This part holds the motor of a robot arm joint concentric with its strain wave gear. The datum is the gear's rear face, with distances counted toward the motor. The gear is 142 mm across, with a 116 mm centring recess 2.2 mm deep and twelve M5 screws on 132 mm; these pass on into a casting whose seat begins 8 mm behind the datum. The casting's bore is 142 mm at the gear and 122 mm behind. Inside the gear, a space 80 mm across is free for 18 mm. The housing carries a 30 x 42 x 7 mm bearing from -3 to 4 mm, a 30 x 37 x 4 mm shaft seal just ahead of it, and a bonded stator 78 mm across from 11 to 51 mm, with windings 75 mm across and 6 mm longer each way. A rear plate, centred on 78 mm, closes it at 60 mm with three M3 screws on 85 mm. The shaft pushes with about 207 N, forward onto this bearing or back onto the rear plate. Make 300 a year.

Rotor, gear and bearing must share one axis, so all the bores are turned in one chucking from 6061-T6 bar, and the pilot is turned true to them. The aluminium also carries the stator's heat into the flange.

The 8 mm flange is clamped between gear and casting by the gear's own screws. A pilot 115.98 mm across and 1.5 mm long centres it in the gear. The flange is 141.6 mm across, free in the casting, so the two do not fight over position.

The nose, 48 mm across, reaches 8.5 mm into the gear and holds the seal, which keeps grease from the motor. The 42 mm bearing seat ends at a shoulder that takes the 207 N forward. Behind it, a 76 mm bore clears the winding, and its step to 78 mm stops the stator. The 93 mm barrel leaves a 7.5 mm wall, enough for the M3 threads in its end, which take the 207 N back at 69 N each.

CAD program (CadQuery, mm):

```python
"""Shoulder motor housing. z runs toward the motor from the mouth of the joint's casting; the gear's rear face, the brief's datum, is at z = 35."""

import cadquery as cq

PITCH = {3: 0.5, 4: 0.7, 5: 0.8, 6: 1, 8: 1.25, 10: 1.5, 16: 2}
CLEAR = {3: 3.4, 4: 4.5, 5: 5.5, 6: 6.6, 8: 9, 10: 11}
SEAT = 0.01
LEAD = 0.5  # lead-in chamfers
BEARING_WIDTH = 7
BEARING_FLOOR = 4
PLATE_PILOT = 2
REGISTER = 1.5
SEAL = 4
STANDOFF_START = 0

barrel, stator, winding = 93, 78, 6
journal, bearing, seal = 30, 42, 37
standoff_pcd = 85

gear, gear_at, gear_ring = 142, 11, 24
gear_pcd, gear_screws, screw = 132, 12, 5
output, motor_flange, stack = 110, 8, 40

# levels along the axis from the mouth of the joint's casting
gear_end = gear_at + gear_ring
shoulder = gear_end + motor_flange
register = output + 6
floor = gear_end + BEARING_FLOOR
seal_at = floor - BEARING_WIDTH - 0.5 - SEAL
nose = seal_at - 1
stack_at = floor + 1 + winding
plate_at = stack_at + stack + winding + 1
end = plate_at + PLATE_PILOT


def section(*corners):
    """Half section of a round piece, through corners (diameter, z)."""
    return cq.Workplane("XZ").polyline([(d / 2, z) for d, z in corners]).close()


def motor_housing_section():
    """Its pilot centres it on the gear, and it is free in the casting; the nose holds the seal that keeps the gear's grease from motor and brake."""
    pilot, seat = register - 2 * SEAT, floor - BEARING_WIDTH
    flange = gear - 0.4
    return section(
        (journal + 2, nose),
        (bearing + 6 - 2 * LEAD, nose), (bearing + 6, nose + LEAD),
        (bearing + 6, gear_end - REGISTER),
        (pilot - 2 * 0.3, gear_end - REGISTER), (pilot, gear_end - REGISTER + 0.3),
        (pilot, gear_end),
        (flange - 2 * 0.3, gear_end), (flange, gear_end + 0.3),
        (flange, shoulder - 0.3), (flange - 2 * 0.3, shoulder),
        (barrel, shoulder),
        (barrel, end - LEAD), (barrel - 2 * LEAD, end),
        (stator + 2 * LEAD, end), (stator, end - LEAD),
        (stator, stack_at),
        (stator - 2, stack_at),
        (stator - 2, floor),
        (bearing + 2 * LEAD, floor), (bearing, floor - LEAD),
        (bearing, seat),
        (seal + 2 * 0.3, seat), (seal, seat - 0.3),
        (seal, seal_at),
        (journal + 2, seal_at),
    )


piece = motor_housing_section().revolve(360, (0, 0), (0, 1))

# gear screws
piece = (
    piece.copyWorkplane(cq.Workplane("XY", origin=(0, 0, gear_end)))
    .polarArray(gear_pcd / 2, 180 / gear_screws, 360, gear_screws)
    .circle(CLEAR[screw] / 2)
    .cutBlind(motor_flange)
)

# standoffs: M3 threads, 6.5 deep, with the tap drill running on below
piece = (
    piece.copyWorkplane(cq.Workplane("XY", origin=(0, 0, end)))
    .polarArray(standoff_pcd / 2, STANDOFF_START, 360, 3)
    .cboreHole(3 - PITCH[3], 3, 6.5, 6.5 + 3 * PITCH[3])
)

result = piece
```
